A copper bar, 50 × 8, rises from a transformer coil past the earthed core and its steel clamp. It carries 231 V and needs insulating there.

Heights are from the coil's top. The bar is straight up to 157, where a bend begins; above that it is bolted and must stay bare. From 35 to 135 it stands in a groove of a wooden packer, 56 wide and 12 deep, with a board over the core on the open side. The bar lies 2 off both the board and the groove's floor. It shifts slightly when the core is lifted, and oil should still pass.

There are 1,500 bars a year, all in oil that can reach 100 °C.

At 231 V the board, packer and oil already do most of the insulating. What is needed is a skin that can't slip or leave a gap at an edge. Paper tape wound half lapped does that, because every point is covered twice, and it needs no tool of its own.

The build is 1 mm all round, so the bar becomes 52 × 10. In the groove this leaves 1 mm to the board and to the floor, and 2 at each side, for movement and oil.

It covers the whole straight length, 157, from the coil's top to the start of the bend. That is 35 before the packer and 22 beyond it, so the bar is still covered where it leaves the groove. The tape stops before the bend, where it would crease, and leaves the bolted end bare.

The model, in build123d:

```python
"""Bar tape. Lapped round the start bar where it passes yoke and clamp. Here z = 0 is the coil's mid-height, 175 below its top."""

from build123d import *

SKID_H = 100
PAN_T = 6
FLOOR_Z = SKID_H + PAN_T
PACKETS = ((150, 84), (140, 98), (120, 111), (100, 118), (70, 124))
WINDOW_H = 370
CORE_W = PACKETS[0][0]
FOOT_T = 12
FOOT_PAD_T = 3
CUSHION_GAP = 8
FOOT_Z = FLOOR_Z + CUSHION_GAP
LOW_YOKE_Z = FOOT_Z + FOOT_T + FOOT_PAD_T + CORE_W / 2
YOKE_SPAN = WINDOW_H + CORE_W
TOP_YOKE_Z = LOW_YOKE_Z + YOKE_SPAN
COIL_Z = LOW_YOKE_Z + YOKE_SPAN / 2
COIL_H = 350
CLAMP_H = 100
CLAMP_TOP = TOP_YOKE_Z + CLAMP_H / 2
BAR_W = 50
BAR_T = 8
BAR_R = 10
TAPE_T = 1
LINK_Z = CLAMP_TOP + 40

with BuildPart() as tape:
    with BuildSketch(Plane.XY.offset(COIL_H / 2)):
        RectangleRounded(BAR_W + 2 * TAPE_T, BAR_T + 2 * TAPE_T, TAPE_T)
        Rectangle(BAR_W, BAR_T, mode=Mode.SUBTRACT)
    extrude(amount=LINK_Z - BAR_T - BAR_R - COIL_Z - COIL_H / 2)

result = tape.part
```
